Job: carry torque from a slipping gear to a disc outside a toy robot's housing, at 118 rpm and up to 0.15 N·m. Positions are along the axis, outward from the robot's middle.

The gear, of acetal, slides on the shaft, its outer face at 25.2. Its bore is 4.75 there and narrows inward by 0.5° a side. Its face has eight 30° countersinks, 2.84 across and 0.5 deep, on a 6.6 radius, which the shaft must engage and ride out of. A spring pushes the gear outward with 11 N; it rests on a 6 mm washer at 4, held by an ST2.2 screw. A second such assembly faces this one across the middle.

The housing gives a 6.15 bore from 27.4 to 31.4. The disc's socket, 5.9 round with flats 4.46 apart, runs from 35.1 to its floor at 38.6, and an ST2.2 screw holds it. A rubber ring on the disc pushes sideways with up to 9 N at 39.4. We need 40,000 a year.

Nylon is tough enough for the posts and is a different plastic from the gear's acetal, which helps two faces that ratchet on each other. Moulding forms the posts, flats and both screw holes in one shot.

A 17 mm flange, 2 mm thick, closes the clutch at 25.2. It carries four posts, 2.8 mm at the base and 0.5 mm high with 30° flanks. Four are enough to sit level in the eight countersinks.

Inward, a 4.6 mm stem tapers with the gear's bore. Outward, a 6 mm journal turns in the housing. At the end of that bearing the ring's 9 N acts on an 8 mm lever: 72 N·mm on a section modulus of 20 mm³ is 3.6 MPa, which is little for nylon.

Flats 4.4 mm apart and 3.7 mm long drive the disc. The 1.8 mm screw holes run in from both ends and meet in the middle, so the long core is split into two shorter pins and the wall round them stays between 1.2 and 2.2 mm.

CAD program (CadQuery, mm):

```python
"""Output shaft."""

from math import radians, tan
import cadquery as cq

SIDES = (1, -1)
DRAFT = 0.5
PILOT_D = 1.8
LAYER = 6
LEAD_IN = 0.3
STAND_OFF = 0.4  # the disc is set this much further out, and the shaft's end with it
CLUTCH_Z = (22.6, 25.2)
CLUTCH_R = 6.6
CLUTCH_POSTS = 4
CLUTCH_POST_D, CLUTCH_POST_H, CLUTCH_RAMP = 2.8, 0.5, 30
SHAFT_Z, STEM_D, JOURNAL_D, SHAFT_FLANGE, SHAFT_FLATS, SHAFT_FLAT_L = (4, 38.2 + STAND_OFF), 4.6, 6, (17, 2), 4.4, 3.7


def lean(depth):
    """What the draft takes off a wall over this depth."""
    return depth * tan(radians(DRAFT))


def turned(profile):
    """A body of revolution about z, from (radius, z) corners."""
    return cq.Workplane("XZ").polyline(profile).close().revolve(360, (0, 0, 0), (0, 1, 0))


def clutch_cone(d):
    """A post of the clutch, or its seat: d across at z = 0, and pointing down."""
    return turned([(0, -CLUTCH_POST_H), (d / 2 - CLUTCH_POST_H / tan(radians(CLUTCH_RAMP)), -CLUTCH_POST_H), (d / 2, 0), (0, 0)])


def make_output_shaft():
    (inner, outer), (flange_d, flange_t), face = SHAFT_Z, SHAFT_FLANGE, CLUTCH_Z[1]
    pilot, middle = PILOT_D / 2, (inner + outer) / 2
    shaft = turned([(pilot - lean(middle - inner), middle), (pilot, inner), (STEM_D / 2 - lean(face - inner), inner), (STEM_D / 2, face), (flange_d / 2, face),
                    (flange_d / 2, face + flange_t), (JOURNAL_D / 2, face + flange_t), (JOURNAL_D / 2 - lean(outer - face - flange_t), outer - LEAD_IN),
                    (JOURNAL_D / 2 - 0.4, outer), (pilot, outer)])
    post = clutch_cone(CLUTCH_POST_D).val()
    posts = (
        cq.Workplane("XY", origin=(0, 0, face))
        .polarArray(CLUTCH_R, 0, 360, CLUTCH_POSTS)
        .eachpoint(lambda loc: post.moved(loc), True)
    )
    flats = (
        cq.Workplane("XY", origin=(0, 0, outer - SHAFT_FLAT_L))
        .pushPoints([(s * (SHAFT_FLATS / 2 + JOURNAL_D) / 2, 0) for s in SIDES])
        .rect(JOURNAL_D - SHAFT_FLATS / 2, 2 * JOURNAL_D)
        .extrude(LAYER, taper=-DRAFT)
    )
    return shaft.union(posts).cut(flats)


result = make_output_shaft()
```
